Until a slide's carriage is pushed into its base, nothing holds the outer row of balls on it. Design what keeps them there; it then stays in and must touch nothing that moves past.

Measure from the middle of the row of 4 mm balls. Plastic end pieces have their outer faces 53 mm either way along the row. Each has a hole 1 mm wide and 3.5 mm deep, 10 mm inward of the row, and two ribs 2 mm high that leave a 1 mm channel from 8.3 mm inward almost to the row. In the base, a hardened track passes close by the balls. The only free room is a slot in it, 1.6 mm wide, whose bottom is 3.2 mm from the balls' centre. It must go on by hand after the balls are laid in. Two a slide, 3,000 a year.

The free room is a narrow slot, so the piece is a wire: 0.8 mm stainless spring steel, with four square bends in one plane.

Its long leg runs 2.45 mm outside the balls' centre. That leaves 0.05 mm to the balls, so they can't fall out but aren't braked. In the track's slot it has 0.4 mm on each side and 0.35 mm to the bottom.

The short legs pass 1.2 mm outside the end pieces' faces, measured to the wire's centre, and lie between the ribs with 0.1 mm on each side. These stop the wire from swinging up or down into the track. The hooked tips reach 3 mm into their 3.5 mm holes. The wire springs enough to clip in by hand.

All bends have a 1.2 mm centre-line radius, one wire thickness on the inside, so one bending tool makes them.

CAD program (CadQuery, mm):

```python
"""Ball retainer."""

import cadquery as cq

BALL_D = 4
WIRE_D, WIRE_BEND, WIRE_HOOK, WIRE_PLAY = 0.8, 1.2, 3, 0.05  # ball retainer
TURN_R = 4
TURN_T = 8
HOOK_Y = -6
SLIDER_L = 90


def retainer_path():
    """Corners of the wire's centre line, about the middle of the ball row."""
    reach, out, hook = SLIDER_L / 2 + TURN_T + WIRE_BEND, (BALL_D + WIRE_D) / 2 + WIRE_PLAY, HOOK_Y - TURN_R
    tip = SLIDER_L / 2 + TURN_T - WIRE_HOOK
    return [(-tip, hook), (-reach, hook), (-reach, out), (reach, out), (reach, hook), (tip, hook)]


reach, out = retainer_path()[3]
tip, hook = retainer_path()[5]

path = (
    cq.Workplane("XY")
    .moveTo(-tip, hook)
    .lineTo(-reach + WIRE_BEND, hook)
    .tangentArcPoint((-WIRE_BEND, WIRE_BEND))
    .lineTo(-reach, out - WIRE_BEND)
    .tangentArcPoint((WIRE_BEND, WIRE_BEND))
    .lineTo(reach - WIRE_BEND, out)
    .tangentArcPoint((WIRE_BEND, -WIRE_BEND))
    .lineTo(reach, hook + WIRE_BEND)
    .tangentArcPoint((-WIRE_BEND, -WIRE_BEND))
    .lineTo(tip, hook)
)

wire = cq.Workplane("YZ", origin=(-tip, hook, 0)).circle(WIRE_D / 2).sweep(path)

result = wire
```
